A robot vehicle's front axle is a 40 mm square steel tube with 3 mm walls. Three pivot pins cross it: one in the middle and one near each end. At each pin, this part carries the bushes inside the tube.

- At each pin the tube has a 25 mm hole through both walls, for this part to slip into.
- Two flanged bushes, one from each end: 18 mm outside, 9 mm long in their seat, with a flange 24 mm across and 3 mm thick. They are pressed in.
- The fork around the tube is 58 mm wide inside. Total end play with both bushes in: 0.5 to 0.7 mm.
- A wheel load of 300 N acts 76 mm to the side of the pin, with shocks of three times that.
- Both bushes must be in line after the axle is finished.

Yearly need: 120.

The wheel load tilts the pin, so the two bushes should sit as far apart as the fork allows. With 58 mm inside, two 3 mm flanges and 0.6 mm of play, the sleeve is 51.4 mm long and stands 5.7 mm out of the tube on each side. The middles of the two bush seats are then 42.4 mm apart. The couple of 300 × 76 = 22.8 N m puts 540 N on each seat, or 3.3 MPa on its 18 × 9 mm.

The outside is 24.9 mm. Less its 0.4 mm chamfers, that still backs the whole 24 mm flange, and it leaves a 3.4 mm wall round the bush.

It is turned from S235, which welds readily to the tube. Weld heat would distort a finished bore, so it is turned under size, then drilled and reamed to 18 mm in the welded axle. Chamfers of 0.5 mm at both mouths lead the bushes in.

The part in build123d (millimetres):

```python
"""Axle boss."""

from math import radians, sin, tan
from build123d import *

PLATE = 6.0
BUSH = (12, 18, 12, 24, 3)  # bore, outside, length, flange, flange thickness
FORK, END_PLAY = 70, 0.6  # over the cheeks of a knuckle and of the axle's pivot
BOSS_D, BOSS_LEN = 25, FORK - 2 * (PLATE + BUSH[4]) - END_PLAY


def polygon(points, corners):
    """A flat face through points in space; a corner's number is its radius, or its chamfer if negative."""
    stops = []
    for before, here, after, size in zip(points[-1:] + points, points, points[1:] + points[:1], corners):
        a, b = (before - here).normalized(), (after - here).normalized()
        half = radians(a.get_angle(b)) / 2
        leg = size / tan(half) if size > 0 else -size
        crown = here + (a + b).normalized() * (size / sin(half) - size) if size > 0 else None
        stops.append((here + a * leg, crown, here + b * leg))
    edges = []
    for (start, crown, end), (following, _, _) in zip(stops, stops[1:] + stops[:1]):
        if crown is not None:
            edges.append(Edge.make_three_point_arc(start, crown, end))
        elif (end - start).length > 1e-6:
            edges.append(Edge.make_line(start, end))
        if (following - end).length > 1e-6:
            edges.append(Edge.make_line(end, following))
    return Face(Wire(edges))


def sketch(points, plane=Plane.XY):
    """A closed outline of (u, v) or (u, v, corner) on a plane."""
    return polygon([plane.from_local_coords((p[0], p[1], 0)) for p in points], [p[2] if len(p) > 2 else 0 for p in points])


def half_section(points):
    """The half section of a round piece, from (diameter, z) or (diameter, z, corner)."""
    return sketch([(p[0] / 2, *p[1:]) for p in points], Plane.XZ)


with BuildPart() as boss:
    revolve(half_section([(BUSH[1], -BOSS_LEN / 2, -0.5), (BOSS_D - 0.1, -BOSS_LEN / 2, -0.4), (BOSS_D - 0.1, BOSS_LEN / 2, -0.4), (BUSH[1], BOSS_LEN / 2, -0.5)]), Axis.Z)

result = boss.part
```
